Background: a therapy glove is open along the palm, so that a limp hand can be laid in. On some hands it then sits loose. A separate band, put on by a helper, should draw it snug.

Requirements:
- it passes across a palm of about 93 mm and reaches at least 40 mm up each side;
- both ends catch on the glove's black cloth, which is loop-faced, by a hook patch of 22 x 15 mm near each end;
- the patches are sewn on, with their stitching 1.5 mm in from the edge;
- soft on bare skin, a little stretch, no hard edges;
- comes off without tools;
- 30,000 a year.

Across the palm and 40 mm up both sides makes at least 173 mm. I take 190 mm, which leaves about 48 mm a side and some freedom in where the ends land.

The band is one flat piece of 1.5 mm neoprene, cut on a steel-rule die. It is soft, stretches enough to stay snug as the hand moves, and doesn't fray, so its edges need no hem.

The middle is 32 mm wide over about 54 mm, to spread the pull on the palm. It narrows to 23 mm and widens again to 27 mm at the ends. That leaves about 5 mm of cloth on each side of a 15 mm hook patch, so no hooks reach the edge and a finger can get under the edge to peel it off. The end corners have a 7 mm radius, so they don't curl up or scratch.

The part in CadQuery (millimetres):

```python
"""Auxiliary strap."""

import cadquery as cq

BLUE_T = 1.5
STRAP_L, STRAP_END_L, STRAP_END_W, STRAP_W = 190, 60, 27, 32


def strap_outline():
    """Corners (x, y, radius) of the auxiliary strap: two end tabs and a wider middle"""
    end, neck = STRAP_L / 2, STRAP_L / 2 - STRAP_END_L
    half = [(neck - 8, -STRAP_W / 2, 10), (neck, -STRAP_END_W / 2 + 2, 6), (end, -STRAP_END_W / 2, 7)]
    half += [(x, -y, r) for x, y, r in reversed(half)]
    return half + [(-x, -y, r) for x, y, r in half]


corners = strap_outline()
strap = cq.Workplane("XY").polyline([corner[:2] for corner in corners]).close().extrude(BLUE_T)
for x, y, r in corners:
    strap = strap.edges(cq.selectors.NearestToPointSelector((x, y, BLUE_T / 2))).fillet(r)

result = strap
```
